This cover carries a dispenser's nozzle and protects its tube. Datum: bottle's axis (x) and rim (z).

It is lowered onto a tongue 21 mm wide, its top at z = 42.4, ending at x = 33.7. At x = 29.6 it has two side grooves, tapering down to z = 12 from 2.3 mm wide and 17.5 mm between floors, and a 2.3 x 8.4 mm top slot at 29.5, down to z = 39.

Inside stand a valve barrel (11.5 mm, x = 57, top z = 43) and a 4 mm tube, visible beyond x = 100, pointing down at 133.5. Hold the nozzle's D-shaped head, 7 mm wide, its flat 2.7 mm from its axis toward the bottle, z = 21 to 25, removably and against turning.

The lever above the barrel (underside z = 45.5) sits on a 7.4 mm stem and has two 50° lugs, radii 5.9 mm at +y and 5.3 mm at -y; stop it after 90°, clockwise from above. A tether runs at z = 16 beyond x = 72.

Expect 7 N down on the tip, hands aiming the spout, and drips of ethanol, hydrogen peroxide, hydrochloric acid and dilute nitric acid. Yearly: 3,000.

Everything inside is already assembled when this cover goes on, so its underside is open. The mould's core leaves the same way. Polypropylene stands these drips, nitric acid only while dilute, and 3,000 a year suits injection moulding.

The tip load gives 7 x 104 = 730 N mm at the tongue. Two tapered rails and a 2 x 8 mm tab share it with the barrel. Walls are 2 mm at the root and 3 mm at the sides of the slender end.

The underside climbs toward the tip and leaves the tether outside. A slot along the crest shows air in the tube.

The nozzle's seat follows its D shape with less than 0.1 mm of play. Two ramped beads leave 6.6 mm under the 7 mm head, so it snaps in and a firm pull frees it.

In the boss, two 140° sectors give the 50° lugs their 90° of travel. Their unequal radii let the lever fit one way only. Shallow flank grooves give grip. They are 0.4 mm undercuts to a cavity that lifts off, so the mould needs a slide on each side.

The model, in FreeCAD:

```python
"""Spout housing."""

import math

import FreeCAD as App
import Part
from FreeCAD import Vector

WALL, DRAFT = 2, 1
SLOPE = math.tan(math.radians(DRAFT))
FINE_SLOPE = math.tan(math.radians(0.6))
ROOT_X, ROOT_R, ARM_R, BELLY_Z, CREST_Z = 27.5, 12.6, 5.3, 9.5, 44.5
BEND_X, BEND_Z, BEND_R, THROAT_R = 118, 25, 15.5, 11.5
TIP_X = BEND_X + BEND_R
TIP_D, TIP_Z, WINDOW_X, WINDOW_W = 11, 19.7, 99, 4.4
RIBS, RIB_X, RIB_PITCH, RIB_GAP, RIB_H, RIB_DEPTH = 12, 30, 3, 1.6, 20.5, 0.4
LEVER_X = 57
BOSS_D = 14.5
BOSS_TOP = 45.3
LEVER_TURN = 90
BARREL_D = 11.5
BARREL_TOP = 43
STEM_D = 7.4
LUG_ANGLE, LUGS = 50, ((90, 5.9), (270, 5.3))  # the lever's stops as (place, radius), unequal so that it fits one way
TAB_X, TAB_Z, TAB_T, TAB_W, TIP_WALL, RAIL_Y, RAIL_Z = 29.6, 39, 2, 8, 3, 8.8, 12
CAP_M = 7
KEY_TAIL = 2.7
KEY_H = 4
LEDGE = 0.2


def section(points):
    """A flat face through the points."""
    return Part.Face(Part.makePolygon(points + points[:1]))


def line(a, b):
    return Part.LineSegment(a, b).toShape()


def arc(a, b, c):
    return Part.Arc(a, b, c).toShape()


def peg(x0, x1, y0, y1, top, bottom):
    """A rectangular bar that narrows toward its lower end."""
    wires = []
    for z in (top, bottom):
        d = (top - z) * FINE_SLOPE
        corners = [(x0 + d, y0 + d), (x1 - d, y0 + d), (x1 - d, y1 - d), (x0 + d, y1 - d), (x0 + d, y0 + d)]
        wires.append(Part.makePolygon([Vector(x, y, z) for x, y in corners]))
    return Part.makeLoft(wires, True, True)


def slot(x0, x1, r, z):
    """The outline of a slot along X, between the centres of its round ends."""
    a, b, c, d = Vector(x0, -r, z), Vector(x1, -r, z), Vector(x1, r, z), Vector(x0, r, z)
    return Part.Wire([line(a, b), arc(b, Vector(x1 + r, 0, z), c), line(c, d), arc(d, Vector(x0 - r, 0, z), a)])


def arch(x, r, crest=CREST_Z, floor=BELLY_Z):
    """The spout's section across X: a round top on drafted flanks."""
    y, z = r * math.cos(math.radians(DRAFT)), crest - r + r * math.sin(math.radians(DRAFT))
    foot = y + (z - floor) * SLOPE
    a, b, c, d = Vector(x, -y, z), Vector(x, y, z), Vector(x, foot, floor), Vector(x, -foot, floor)
    return Part.Wire([arc(a, Vector(x, 0, crest), b), line(b, c), line(c, d), line(d, a)])


def rails():
    # Two tapered ribs in the spout housing slide down grooves in the tongue and take the spout's loads off the valve
    half = TAB_T / 2 + 0.1
    rail = peg(TAB_X - half, TAB_X + half, RAIL_Y, ROOT_R, CREST_Z, RAIL_Z)
    return [rail, rail.mirror(Vector(0, 0, 0), Vector(0, 1, 0))]


def spout_form(inset=0):
    """The arm and its bend, outside or inside the wall."""
    end = ARM_R - inset * TIP_WALL / WALL, CREST_Z - inset
    arm = Part.makeLoft([arch(ROOT_X, ROOT_R - inset, CREST_Z - inset, 0), arch(BEND_X, *end, 0)], True)
    bend = Part.Face(arch(BEND_X, *end, BEND_Z + 1)).revolve(Vector(BEND_X, 0, BEND_Z), Vector(0, 1, 0), 90)
    return arm.fuse(bend).removeSplitter()


def spout_underside():
    """All that lies under the housing's open edge."""
    def at(x, z):
        return Vector(x, -35, z)

    s = THROAT_R * math.sqrt(0.5)
    throat_start, throat_end = at(BEND_X, BEND_Z + THROAT_R), at(BEND_X + THROAT_R, BEND_Z)
    throat = arc(throat_start, at(BEND_X + s, BEND_Z + s), throat_end)

    # The heel leaves the belly level
    heel_start, heel_end = at(63.5, BELLY_Z), at(68, 12)
    dx, dz = 68 - 63.5, 12 - BELLY_Z
    r, half = (dx**2 + dz**2) / (2 * dz), math.atan2(dz, dx)
    heel = arc(heel_start, at(63.5 + r * math.sin(half), BELLY_Z + r * (1 - math.cos(half))), heel_end)

    curve = Part.BSplineCurve()
    curve.interpolate(
        Points=[heel_end, at(74.5, 22), at(85, 30.7), at(99, 35.3), throat_start],
        InitialTangent=Vector(math.cos(2 * half), 0, math.sin(2 * half)),
        FinalTangent=Vector(1, 0, 0),
    )
    corners = [throat_end, at(BEND_X + THROAT_R + 0.1, TIP_Z), at(160, TIP_Z), at(160, -10), at(0, -10), at(0, BELLY_Z), heel_start]
    edges = [heel, curve.toShape(), throat] + [line(a, b) for a, b in zip(corners, corners[1:])]
    return Part.Face(Part.Wire(edges)).extrude(Vector(0, 70, 0))


def nozzle_key(inset, z):
    """The outline of the nozzle's head and the channel behind it, with round inner corners."""
    r = CAP_M / 2 + 0.1 - inset
    tail = TIP_X - KEY_TAIL - 0.1
    side = ARM_R - TIP_WALL
    back = BEND_X + inset
    s = inset * math.sqrt(0.5)

    def at(x, y):
        return Vector(x, y, z)

    return Part.Wire([
        arc(at(TIP_X, -r), at(TIP_X + r, 0), at(TIP_X, r)),
        line(at(TIP_X, r), at(tail + inset, r)),
        line(at(tail + inset, r), at(tail + inset, side)),
        arc(at(tail + inset, side), at(tail + s, side - s), at(tail, side - inset)),
        line(at(tail, side - inset), at(back, side - inset)),
        line(at(back, side - inset), at(back, inset - side)),
        line(at(back, inset - side), at(tail, inset - side)),
        arc(at(tail, inset - side), at(tail + s, s - side), at(tail + inset, -side)),
        line(at(tail + inset, -side), at(tail + inset, -r)),
        line(at(tail + inset, -r), at(TIP_X, -r)),
    ])


def spout_room():
    """The inside of the housing, with the seats for barrel and nozzle."""
    room = spout_form(WALL)
    for rail in rails():
        room = room.cut(rail)
    h = BEND_Z - TIP_Z + 0.2
    # The inner corners start almost sharp and grow with the taper
    key = Part.makeLoft([nozzle_key(0.001, TIP_Z), nozzle_key(h * FINE_SLOPE, TIP_Z + h)], True, True)
    barrel = Part.makeCylinder((BARREL_D + 0.1) / 2, BARREL_TOP + 0.1 - BELLY_Z, Vector(LEVER_X, 0, BELLY_Z))
    return room.fuse(key).fuse(barrel).removeSplitter()


def spout_back():
    """What is taken off the housing's back end for draft."""
    points = [(0, BELLY_Z), (ROOT_X + 0.1, BELLY_Z), (ROOT_X + 0.5, CREST_Z + 2), (0, CREST_Z + 2)]
    return section([Vector(x, -35, z) for x, z in points]).extrude(Vector(0, 70, 0))


def grip():
    """The grooves in both flanks, joined along their lower ends."""
    root, end = (min(arch(x, r).Vertexes, key=lambda v: v.Y).Point for x, r in ((ROOT_X, ROOT_R), (BEND_X, ARM_R)))
    way = end - root
    normal = way.cross(Vector(0, SLOPE, 1))
    way.normalize()
    normal.normalize()
    up = normal.cross(way)

    points = [(0, -1)]
    for i in range(RIBS):
        u, h = i * RIB_PITCH, RIB_H - 16 * (i / (RIBS - 1)) ** 2.4
        points += [(u, 2.2), (u, h), (u + RIB_GAP, h), (u + RIB_GAP, 2.2)]
    points.append(((RIBS - 1) * RIB_PITCH + RIB_GAP, -1))

    start = root + way * (RIB_X - ROOT_X) - Vector(0, RIB_DEPTH, 0)
    comb = section([start + way * u + up * v for u, v in points]).extrude(Vector(0, 2 * RIB_DEPTH, 0)).removeSplitter()
    return [comb, comb.mirror(Vector(0, 0, 0), Vector(0, 1, 0))]


boss_h = BOSS_TOP - (CREST_Z - 8)
boss_r = (BOSS_D + 0.3) / 2
boss = Part.makeCone(boss_r, boss_r - boss_h * SLOPE, boss_h, Vector(LEVER_X, 0, CREST_Z - 8))
tip_h = BEND_Z + 1 - TIP_Z
tip_r = (TIP_D + 0.3) / 2
tip = Part.makeLoft([
    slot(TIP_X - 6, TIP_X, tip_r, TIP_Z),
    slot(TIP_X - 6, TIP_X, tip_r - tip_h * SLOPE, TIP_Z + tip_h),
], True, True)
p = spout_form().fuse(boss).fuse(tip).removeSplitter()
for tool in [spout_underside(), spout_back(), spout_room()] + grip():
    p = p.cut(tool)

window_h = CREST_Z - BEND_Z
window_r = (WINDOW_W - 0.4) / 2
window_start = WINDOW_X + WINDOW_W / 2
window_end = 2 * TIP_X - window_start
p = p.cut(Part.makeLoft([
    slot(window_start, window_end, window_r, BEND_Z + 1),
    slot(window_start, window_end, window_r + window_h * FINE_SLOPE, BEND_Z + 1 + window_h),
], True, True))

seat = Vector(LEVER_X, 0, BARREL_TOP)
p = p.cut(Part.makeCylinder((STEM_D + 0.4) / 2, BOSS_TOP - BARREL_TOP, seat))
for lug, r in LUGS:
    swing = Part.makeCylinder(r + 0.2, BOSS_TOP - BARREL_TOP, seat, Vector(0, 0, 1), LEVER_TURN + LUG_ANGLE)
    swing.rotate(seat, Vector(0, 0, 1), lug - LEVER_TURN - LUG_ANGLE / 2)
    p = p.cut(swing)  # stops the lever's lug

# hooks into the tongue's top slot
p = p.fuse(peg(TAB_X - TAB_T / 2, TAB_X + TAB_T / 2, -TAB_W / 2, TAB_W / 2, CREST_Z - 1.4, TAB_Z))
y, top = CAP_M / 2, BEND_Z - KEY_H
for side in (-1, 1):  # ramped beads under the nozzle's head; a firm pull on the nozzle frees it
    bead = [(side * a, z) for a, z in ((y + LEDGE, top + 0.3), (y - LEDGE, top - 0.3), (y - LEDGE, top - 0.6), (y + LEDGE, TIP_Z))]
    p = p.fuse(section([Vector(TIP_X, a, z) for a, z in bead]).extrude(Vector(-KEY_TAIL - 0.1, 0, 0)))

result = p.removeSplitter()
Part.show(result)
```
